In a lift mast, rollers carry the load fore and aft, but nothing yet stops the frames from rubbing sideways. We want a replaceable rubbing piece at the end of each roller's fixed stub.

Datum is the stub's end face. The roller's inner ring, pressed on the stub, has a bore of 45 and ends 5.3 above the face. The steel channel's web is 8.3 above it and slides past at up to 85 mm/s. Leave 0.3 of play there. Packing of 0 to 4, 2 on average, will lie on the stub to even out the welded frames. The stub may be tapped on its axis, up to M8.

An off-centre load on a sloping floor presses with up to 4 kN. The web is greased at service. Eight per truck, 960 a year.

The web is long and costly and the pad is small, so the pad should be the one to wear. Phosphor bronze runs well on greased steel.

From 8.3, take off 2 of packing and 0.3 of play, and 6 is left for the pad. At 44 in diameter it drops into the ring's bore with 0.5 all round. With 2 of packing it stands 2.7 proud of the roller's end, with none 0.7, and meets the web first.

One countersunk M6 screw on the axis holds it. The countersink is deep enough to put the head 1 below the face, and that 1 mm is the wear allowance. On a stub without packing it is only 0.7, and the pad must be changed by then, or the roller rubs on the web. The face that remains is about 1,330 mm², so 4 kN presses with 3 MPa, light for greased bronze.

It is a plain disc, so I laser-cut it from sheet, drill and countersink it, then tumble it to take off edges that would scrape the grease away.

The model, in build123d:

```python
"""Thrust pad. Its back is at z = 0 and lies on the packing, on average 2 above the stub's end face; +z points to the web."""

from math import sin, tan, acos
from build123d import *

PAD_D = 44
PAD_T = 6
ADD = Mode.ADD
CUT = Mode.SUBTRACT
FLATS = {"x": Plane.YZ, "y": Plane.XZ, "z": Plane.XY}
X, Y, Z = Vector(1, 0, 0), Vector(0, 1, 0), Vector(0, 0, 1)
WAYS = {"x": X, "y": Y, "z": Z}
FAR = 3000


def outline(corners):
    """A closed sketch through corners (u, v) or (u, v, radius)."""
    stops = []
    for before, corner, after in zip(corners[-1:] + corners[:-1], corners, corners[1:] + corners[:1]):
        at, radius = Vector(corner[:2]), corner[2] if len(corner) > 2 else 0
        if radius == "via" or not radius:
            stops.append((at, radius == "via"))
            continue
        back, on = (Vector(before[:2]) - at).normalized(), (Vector(after[:2]) - at).normalized()
        half = acos(back.dot(on)) / 2
        stops += [(at + back * radius / tan(half), False), (at + (back + on).normalized() * radius * (1 / sin(half) - 1), True),
                  (at + on * radius / tan(half), False)]
    with BuildSketch() as sketch:
        edges = []
        for k, (start, on_arc) in enumerate(stops):
            (middle, arc), (end, _) = stops[(k + 1) % len(stops)], stops[(k + 2) % len(stops)]
            if arc:
                edges.append(Edge.make_three_point_arc(start, middle, end))
            elif not on_arc and (middle - start).length > 1e-6:
                edges.append(Edge.make_line(start, middle))
        make_face(edges)
    return sketch.sketch


def rounds(axis, spots, d, start, end, mode=ADD):
    with BuildSketch() as sketch:
        with Locations(*spots):
            Circle(d / 2)
    extrude(Pos(WAYS[axis] * start) * (FLATS[axis] * sketch.sketch), amount=end - start, dir=WAYS[axis], mode=mode)


def holes(axis, spots, d, start=-FAR, end=FAR):
    rounds(axis, spots, d, start, end, CUT)


def turned(profile, place=Location(), mode=ADD):
    """Revolves a half section (radius, z) about the z axis of the place."""
    revolve(place * (Plane.XZ * outline(profile)), axis=Axis.Z.located(place), mode=mode)


CLEARANCE = {3: 3.4, 4: 4.5, 5: 5.5, 6: 6.6, 8: 9, 10: 11, 12: 13.5, 16: 17.5, 20: 22}      # ISO 273, medium
PAD_SUNK = 1


def countersunk(places, d):
    """Countersinks for ISO 10642, 2.24 d across."""
    for place in places:
        turned([(0, 0), (1.12 * d, 0), (0, -1.12 * d)], place, CUT)


with BuildPart() as part:
    rounds("z", [(0, 0)], PAD_D, 0, PAD_T)
    holes("z", [(0, 0)], CLEARANCE[6])
    countersunk([Pos(0, 0, PAD_T)], 6 + PAD_SUNK / 1.12)

result = part.part
```
